- Body-side half of a toy robot's right forearm. It carries the elbow joint and, with the outer half, holds a fist. 200,000 a year.
- Datum: elbow axis on the arm's middle plane; x back, y up, z toward the body.
- Upper arm: two cheeks 12.8 across with flat faces at z = ±2, squeezed together, and a pivot of 4.2 between them. The arm's sleeve ends at y = 6.2 and should stop the straight arm. It bends 89° forward.
- Outer half: meets this one at z = 0. It has pegs of 1.6 by 2.2 at (-6.4, -13) and (7.2, -13), and a boss with a 1.6 pilot hole at (0, -16.5).
- Fist: its wrist is 8 wide and reaches z = 3 below y = -25.15. Above that, a collar 10.4 wide reaches z = 4, up to y = -23.8.
- Load: up to 60 N sideways at y = -34. It may bend but must not break off.

Sideways load goes through the elbow, so the whole tongue belongs to this half, not split along the seam. It is a disc of 11.8, 4 thick between the cheeks, on a root 9.2 wide. Its heel meets the sleeve and stops the straight arm.

Three ribs of 1.1 tie the root to this half's own wall and the screw's boss. On the side that stands past the seam they slope away at 30°.

At the cheeks' edge the lever is about 28 mm. There 35 N gives 35 × 28 / 24.5 = 40 MPa, about where ABS yields. So the arm takes a set from about 35 N. I expect it to hold 60 N bent, but that needs a test. The cheeks' gap allows no thicker tongue.

The shell is ABS with a 1.5 wall, moulded with a straight pull. It has sockets for the pegs, a notch that traps the wrist, and a counterbore for a 2 mm screw from the body side, where it shows least.

The model, in CadQuery:

```python
"""Forearm inner."""

from math import copysign, cos, dist, pi, radians, sin, tan
import cadquery as cq


def box(x0, x1, y0, y1):
    """The corners of a rectangle."""
    return [(x0, y0), (x1, y0), (x1, y1), (x0, y1)]


def both(corners):
    """The corners of a symmetric outline from those of its +x half."""
    return [*corners, *((-c[0], *c[1:]) for c in reversed(corners) if c[0])]


WALL = 1.5
DRAFT, LEAN = 1.0, 1.4  # degrees: of straight walls, and of lofted ones at the parting
SCREW_D = 2.0
WELL_D = 6.2  # round a counterbore
PEG_D, PEG_L, PEG_BOSS_D = 1.6, 2.2, 3.6
UPPER_ARM_L = 33

SLEEVE = [(6.6, -26.8), (7.9, -25.6, 1.2), (7.9, -23.7, 1), (7, -22.9, 0.3), (8.1, -22, 1), (8.1, -19.8, 1), (7.2, -19, 0.3), (8.3, -17.6, 1), (8, -16.4, 0.3), (9.2, -15.2, 1), (9.2, -12)]
TONGUE_D = 11.8
TONGUE_H = 2.0
ELBOW_PIVOT_D = 4.2
TONGUE = [(-4.6, -8), (4.6, -8), (4.6, 0), (3.6, SLEEVE[0][1] + UPPER_ARM_L - 0.02), (1.5, 5.4), (-4.6, 0)]
FOREARM = ((-27.6, -7.8, 8.4, 7.8, 3.2), (-20, -8.2, 9, 8, 3), (-12, -9, 10, 8.7, 2.7), (-6.2, -9, 9.3, 8.4, 2.7))
FOREARM_ENDS = [(-12, -26.9), (12, -26.9), (12, -6.8), (-5.2, -6.8), (-12, -9.3)]
CUFF = box(-12, 12, -26.8, -25.5)
FOREARM_SCREW, FOREARM_FLOOR, FOREARM_PEGS = (0, -16.5), 3.4, ((-6.4, -13), (7.2, -13))
TONGUE_RIB_T, TONGUE_RIB_PITCH = 1.1, 2.8
TONGUE_RAMP_Y, TONGUE_RAMP_ANGLE = -14, 30
WRIST_Y, WRIST_W, WRIST_H = -27, 8, 3


def outline(corners, z=0.0, inset=0.0):
    """A closed wire at height z through corners (x, y) or (x, y, radius), drawn in by inset."""
    points = [cq.Vector(c[0], c[1], z) for c in corners]
    hand = copysign(1, sum(a.x * b.y - b.x * a.y for a, b in zip(points, points[1:] + points[:1])))
    runs = []
    for k, corner in enumerate(corners):
        come = (points[k] - points[k - 1]).normalized()
        go = (points[(k + 1) % len(points)] - points[k]).normalized()
        turn, inward = come.getAngle(go), copysign(1, come.cross(go).z)
        middle = cq.Vector(-come.y - go.y, come.x + go.x, 0).normalized()
        at = points[k] + middle * (hand * inset / cos(turn / 2))
        radius = max(corner[2] - inward * hand * inset, 0.2) if len(corner) > 2 else 0
        reach = radius * tan(turn / 2)
        runs.append((at - come * reach, at + middle * (inward * radius * (1 / cos(turn / 2) - 1)), at + go * reach) if radius else (at,))
    edges = []
    for run, following in zip(runs, runs[1:] + runs[:1]):
        if len(run) > 1:
            edges.append(cq.Edge.makeThreePointArc(*run))
        edges.append(cq.Edge.makeLine(run[-1], following[0]))
    return cq.Wire.assembleEdges(edges)


def stepped(corners, steps):
    """A solid through an outline at several (height, inset)."""
    return cq.Solid.makeLoft([outline(corners, z, inset) for z, inset in steps], True)


def pad(corners, z0, z1, inset=0.0, draft=DRAFT):
    """An outline raised from z0 to z1 with draft."""
    return stepped(corners, [(z0, inset), (z1, inset + abs(z1 - z0) * tan(radians(draft)))])


def turned(profile, at):
    """A profile of (radius, height) revolved about the upright line through at; it is closed to the axis."""
    closed = [(0, profile[0][1]), *profile, (0, profile[-1][1])]
    return cq.Workplane("XZ").polyline(closed).close().revolve(360, (0, 0, 0), (0, 1, 0)).translate((*at, 0))


def step_of(values, value):
    """The index of the step, in a rising list of values, that value falls in."""
    return min(sum(v <= value for v in values), len(values) - 1) - 1


def smooth(rows):
    """A function of y through rows (y, sizes ...), which never overshoots them."""
    ys = [r[0] for r in rows]
    rates = [[(v - u) / (b[0] - a[0]) for u, v in zip(a[1:], b[1:])] for a, b in zip(rows, rows[1:])]
    slopes = [rates[0], *([2 * p * q / (p + q) if p * q > 0 else 0 for p, q in zip(a, b)] for a, b in zip(rates, rates[1:])), rates[-1]]

    def at(y):
        y = min(max(y, ys[0]), ys[-1])
        k = step_of(ys, y)
        h = ys[k + 1] - ys[k]
        t = (y - ys[k]) / h
        return [(1 + 2 * t) * (1 - t) ** 2 * a + t * (1 - t) ** 2 * h * p + t * t * (3 - 2 * t) * b + t * t * (t - 1) * h * q for a, b, p, q in zip(rows[k][1:], rows[k + 1][1:], slopes[k], slopes[k + 1])]

    return at


def evenly(points, count, sizes=3):
    """count points at even steps along a fine chain of points."""
    run = [0]
    for a, b in zip(points, points[1:]):
        run.append(run[-1] + dist(a[:sizes], b[:sizes]))
    spots = []
    for k in range(count):
        s = run[-1] * k / (count - 1)
        i = step_of(run, s)
        t = (s - run[i]) / (run[i + 1] - run[i])
        spots.append([u + (v - u) * t for u, v in zip(points[i], points[i + 1])])
    return spots


def arch(y, x0, x1, high, full):
    """A section from x0 to x1, high above the parting; its sides lean in, for draft. full: 2 is an ellipse, 4 nearly square."""
    middle, half = (x0 + x1) / 2, (x1 - x0) / 2
    lean, fine = min(high * tan(radians(LEAN)), half / 4), []
    power = 2 / full
    for t in (k * pi / 200 for k in range(201)):
        rise = round(sin(t), 9) ** power
        fine.append((middle + (half - lean * rise) * copysign(abs(cos(t)) ** power, cos(t)), y, high * rise))
    points = evenly(fine, 13)
    step = dist(points[0], points[1])
    low = [cq.Vector(middle + s * (half + lean * step / high), y, -step) for s in (1, -1)]
    spline = cq.Edge.makeSpline([low[0], *(cq.Vector(*p) for p in points), low[1]], parameters=list(range(15)))
    return cq.Wire.assembleEdges([spline, cq.Edge.makeLine(low[1], low[0])])


def lofted(rows, wall=0.0, shut=(True, True), count=14):
    """A body lofted through rows (y, x0, x1, high, full), to a little below the parting, and its first and last y.
    With wall: the room inside it, which runs out past an end that isn't shut; a wall below nought gives a skin round it."""
    at = smooth(rows)
    low, top = (y + way * (wall if closed or wall < 0 else -wall) for y, way, closed in ((rows[0][0], 1, shut[0]), (rows[-1][0], -1, shut[1])))
    ball = [(wall * sin(t), wall * cos(t)) for t in (k * pi / 16 for k in range(-8, 9))]
    pick, fine = (min, max) if wall >= 0 else (max, min), []
    for y in (low + (top - low) * (1 - cos(k * pi / 120)) / 2 for k in range(121)):
        near = [(at(y + dy), dr) for dy, dr in ball if wall >= 0 or rows[0][0] - 1e-6 <= y + dy <= rows[-1][0] + 1e-6]
        fine.append((y, pick[1](s[0] + dr for s, dr in near), pick[0](s[1] - dr for s, dr in near), pick[0](s[2] - dr for s, dr in near), at(y)[3]))
    fine = [r for r in fine if r[2] - r[1] > 2 and r[3] > 1]
    return cq.Solid.makeLoft([arch(*r) for r in evenly(fine, count, 4)]), fine[0][0], fine[-1][0]


def body(rows, wall=0.0, shut=(True, True), count=14):
    """The same, cut off at the parting, with draft on its ends."""
    whole, first, last = lofted(rows, wall, shut, count)
    return whole.intersect(pad(box(-100, 100, first + 0.1, last - 0.1), 0, 30)).Solids()[0]


def on(rows, x, y):
    """The height of a lofted body's face over (x, y)."""
    x0, x1, high, full = smooth(rows)(y)
    half, rise = (x1 - x0) / 2, 1
    for _ in range(6):
        rise = max(1 - abs((x - (x0 + x1) / 2) / (half - min(high * tan(radians(LEAN)), half / 4) * rise)) ** full, 0) ** (1 / full)
    return high * rise


def hollow(corners, z0, z1):
    """A cutter that widens upward: a pocket in the side that shows."""
    return pad(corners, z0, z1, draft=-DRAFT)


def span(rows, corners):
    """Heights below and above a body's face, under an outline."""
    heights = [on(rows, a[0] + (b[0] - a[0]) * t, a[1] + (b[1] - a[1]) * t) for a in corners for b in corners for t in (0, 0.25, 0.5)]
    return max(min(heights) - 1.5, 0), max(heights) + 3


def raised(rows, lift, corners):
    """A plate that follows a body's face and stands lift above it."""
    return pad(corners, *span(rows, corners)).intersect(lofted(rows, -lift)[0])


def sunk(rows, depth, *outlines):
    """Cutters for grooves and recesses that follow a body's face, depth below it."""
    core = lofted(rows, depth, (False, False))[0]
    return [hollow(corners, *span(rows, corners)).cut(core) for corners in outlines]


def boss(at, d, foot=-1.0):
    """Taken from a room, it leaves a boss that hangs from the wall down to foot."""
    return cq.Solid.makeCone(d / 2, d / 2 + 30 * tan(radians(0.6)), 30, cq.Vector(*at, foot))


def well(at, floor=WALL, d=SCREW_D):
    """The counterbore and clearance hole of a screw whose head bears at floor."""
    return turned([(d / 2 + 0.1, -1), (d / 2 + 0.11 + 0.01 * floor, floor), (0.95 * d + 0.2, floor), (0.95 * d + 0.48, floor + 30)], at)


def socket(at):
    """The hole for a peg, with its lead-in."""
    return turned([(PEG_D / 2 + 0.35, -0.1), (PEG_D / 2 + 0.05, 0.3), (PEG_D / 2 + 0.05, PEG_L + 0.4)], at)


def tongue():
    """The elbow's tongue, with draft both ways from the parting."""
    slope = TONGUE_H * tan(radians(DRAFT))
    disc = cq.Solid.makeCone(TONGUE_D / 2, TONGUE_D / 2 - slope, TONGUE_H)
    pivot_r = ELBOW_PIVOT_D / 2 + 0.1
    return (
        cq.Workplane(obj=disc)
        .rotate((0, 0, 0), (0, 0, 1), -90)
        .union(pad(TONGUE, 0, TONGUE_H))
        .cut(cq.Solid.makeCone(pivot_r, pivot_r + slope, TONGUE_H))
        .mirror("XY", union=True)
    )


def tongue_ribs():
    """Their outlines, from inside the tongue's root to the screw's boss."""
    return [box(x - TONGUE_RIB_T / 2, x + TONGUE_RIB_T / 2, FOREARM_SCREW[1], TONGUE[0][1] + 0.5) for x in (-TONGUE_RIB_PITCH, 0, TONGUE_RIB_PITCH)]


half = (
    cq.Workplane(obj=body(FOREARM, count=8))
    .intersect(pad(FOREARM_ENDS, -1, 12))
    .union(raised(FOREARM, 0.6, both([(4.6, -26.2, 0.6), (4.8, -15, 2), (2.4, -11, 2)])))
)
for groove in sunk(FOREARM, -0.1, *(box(x - 0.3, x + 0.3, -27, -20) for x in (-2.3, 0, 2.3))):
    half = half.cut(groove)
half = half.union(pad(CUFF, -1, 12, draft=0.6).intersect(body(FOREARM, -0.35, count=8)))

room = cq.Workplane(obj=body(FOREARM, WALL, (False, False), 8)).intersect(pad(FOREARM_ENDS, -1, 12, inset=WALL))
room = room.cut(boss(FOREARM_SCREW, WELL_D))
for at in FOREARM_PEGS:
    room = room.cut(boss(at, PEG_BOSS_D))
for rib in tongue_ribs():
    room = room.cut(pad(rib, 0, 12, draft=-0.6))

half = (
    half.cut(room)
    .cut(pad(box(-WRIST_W / 2, WRIST_W / 2, WRIST_Y - 1, WRIST_Y + 3), -1, WRIST_H + 0.05, inset=-0.08))
    .union(tongue())
    .cut(well(FOREARM_SCREW, FOREARM_FLOOR))
)
for at in FOREARM_PEGS:
    half = half.cut(socket(at))

ramp = (
    cq.Workplane("YZ")
    .polyline([(TONGUE_RAMP_Y, 0), (TONGUE_RAMP_Y + TONGUE_H / tan(radians(TONGUE_RAMP_ANGLE)), -TONGUE_H), (0, -TONGUE_H), (0, 0)])
    .close()
    .extrude(5, both=True)
)
for rib in tongue_ribs():
    half = half.union(ramp.intersect(pad(rib, 0, -TONGUE_H)))

result = half
```
